A hinged arm on a pot fork needs a shaft, 80 a year, that is fixed crosswise through its 45 mm wide tube and swings with it through 45 degrees. It runs in two bought ball bearings of 25 mm bore, whose bores reach from 46.5 to 80.5 mm each side of the arm's middle, with set screws at 51 mm and ball rows at 67.5 mm; closed plates stand at 82.5 mm. The arm can load it with 11.5 kN at the middle if its cylinder works against a jam.

The bearings set the diameter, so bright 25 mm bar fits as bought and only needs sawing. Half the load, 5.75 kN, acts 45 mm out from the arm's flank: 259 N m on 1,534 mm³ is 169 MPa, which S355 carries and which still welds easily to the tube.

At 157 mm the shaft ends 4 mm short of each closed plate, yet fills 32 of the 34 mm in each bearing and passes well under the set screws. No shoulders or grooves are needed, because the set screws hold it endways. The journals are kept free of zinc, or they would not enter the bores.

CAD program (FreeCAD, mm):

```python
"""Arm shaft."""

import FreeCAD as App
import Part
from FreeCAD import Vector

SHAFT_D = 25
SHAFT_LEN = 157

result = Part.makeCylinder(SHAFT_D / 2, SHAFT_LEN, Vector(0, 0, -SHAFT_LEN / 2))
Part.show(result)
```
